- Keeps eight sprung spines from falling out of a gripping pad on a robot's claw.
- Datum: centre of the pad's flat underside, 45 x 72 mm with 3 mm corners.
- Spines at x = ±15, y = ±8.5 and ±25.5. Each has a 10 mm square head inside the pad, with 0.5 mm of play, and a stem 10 mm in x by 7 mm in y that slides out through the plate.
- Nails in the stems reach 16 mm below the pad's underside and must stay free to grip.
- Two bolts, heads up to 6 mm across, are put in from below at x = ±6, y = 0.
- The pad has pilots for 2.9 mm tapping screws at x = 0, y = ±22.
- Load: a spring pushes each spine out with about 1.2 N. A caught stone may hang 5 N on one spine.
- Grit and dust; 27 a year.

The spines' heads are wider than their stems only in y, by 1.5 mm on each side. So each window has to be close in that direction: 7.8 mm for a 7 mm stem, which leaves 1.1 mm of plate under each shoulder. In x the window is 10.8 mm. The 0.8 mm of play both ways exceeds the head's 0.5 mm in its guide, so the pad guides the spine and the plate doesn't rub.

I cut it by laser from 2 mm 5052-H32. The loads are a few newtons, and the narrowest strip, 2.1 mm outside the windows, carries no shoulder. The nails still stand out 14 mm below the plate.

The outline follows the pad, so no edge catches on rock. Two 6.2 mm holes let the pad's bolts and their key pass with the plate in place. Two 3.2 mm holes take the tapping screws. Tumbling takes off the burrs that would scrape the stems.

The model, in build123d:

```python
"""Limiting plate; z = 0 is its lower face, 2 mm below the pad's underside."""

from functools import cache
from build123d import *

PAD = (45, 72)
PAD_BOLTS, LIMIT_SCREWS, LIMIT_T = [(-6, 0), (6, 0)], [(0, -22), (0, 22)], 2
SPINES = [(x, y) for x in (-15, 15) for y in (-25.5, -8.5, 8.5, 25.5)]
SPINE_HEAD = 10
SPINE_STEM = 7
LIMIT_PLAY = 0.8


@cache
def make_limiting_plate():
    with BuildPart() as plate:
        with BuildSketch():
            RectangleRounded(*PAD, 3)
            with Locations(*SPINES):
                Rectangle(SPINE_HEAD + LIMIT_PLAY, SPINE_STEM + LIMIT_PLAY, mode=Mode.SUBTRACT)
            with Locations(*PAD_BOLTS):
                Circle(6.2 / 2, mode=Mode.SUBTRACT)  # the pad's bolts pass here
            with Locations(*LIMIT_SCREWS):
                Circle(3.2 / 2, mode=Mode.SUBTRACT)
        extrude(amount=LIMIT_T)
    return plate.part


result = make_limiting_plate()
```
